Design the piece that joins a cabinet's busbar to one pole of a 2000 A switch.

- On the switch side are two copper contact heads with their faces in one plane, each 80 x 15 mm. Their centre lines are 88 mm apart, one behind the other. Each has three M8 threads, 25 mm apart. The current must divide between both.
- On the busbar side is an 80 mm wide bar with four M12 bolts on a 40 mm square. The hole rows are 50 and 90 mm above the plane of the heads. The joint face is upright, 78 mm from the middle between the heads.
- On the outer poles this face lies behind the heads, on the middle pole in front. One design should serve both.
- Current is continuous at 2000 A, at 40 °C around it, with no cooling but air and the busbar.
- 12,000 a year.

An upright busbar and a flat pair of heads ask for an angle, and copper bar 80 x 10 makes it in one bend. Its section gives 2000 / 800 = 2.5 A/mm², and its width matches both the heads and the busbar.

The foot is 131 mm long and covers both heads, so it also shares the current between them and needs no separate link. Its six 9 mm holes lie symmetrically about the middle. Turned end for end, the same piece puts its palm in front or behind.

The inside radius is 10 mm, one thickness, so the copper does not crack. The foot is still flat under both heads before the bend begins. The palm rises 110 mm and ends 20 mm past the upper row of 13.5 mm holes. Holes are drilled in a jig after bending, so that the bend cannot shift them. Silver plating keeps both joints low in resistance.

The part in CadQuery (millimetres):

```python
"""Terminal."""

import cadquery as cq

MIDDLE = 225
DECK = 44  # from the middle between the heads to the centre line of each
BAR_W, BAR_T, PALM_HOLE, PALM_PITCH, PALM_END = 80, 10, 13.5, 40, 20
FOOT_Z, FOOT_TOE, FOOT_HEEL = 115, 53, 78
BAR_BEND = 10  # inside radius
BOLT_XS, FOOT_HOLE = (-25, 0, 25), 9

top = MIDDLE - FOOT_Z
terminal = (
    cq.Workplane("YZ")
    .polyline([(-FOOT_TOE, 0), (FOOT_HEEL, 0), (FOOT_HEEL, top), (FOOT_HEEL - BAR_T, top), (FOOT_HEEL - BAR_T, BAR_T), (-FOOT_TOE, BAR_T)])
    .close()
    .extrude(BAR_W / 2, both=True)
)
terminal = terminal.edges(cq.NearestToPointSelector((0, FOOT_HEEL - BAR_T, BAR_T))).fillet(BAR_BEND)
terminal = terminal.edges(cq.NearestToPointSelector((0, FOOT_HEEL, 0))).fillet(BAR_BEND + BAR_T)
terminal = (
    terminal.copyWorkplane(cq.Workplane("XY", origin=(0, 0, BAR_T)))
    .pushPoints([(x, y) for x in BOLT_XS for y in (-DECK, DECK)])
    .hole(FOOT_HOLE, BAR_T)
)
terminal = (
    terminal.copyWorkplane(cq.Workplane("XZ", origin=(0, FOOT_HEEL - BAR_T, top - PALM_END - PALM_PITCH / 2)))
    .rarray(PALM_PITCH, PALM_PITCH, 2, 2)
    .hole(PALM_HOLE, BAR_T)
)

result = terminal
```
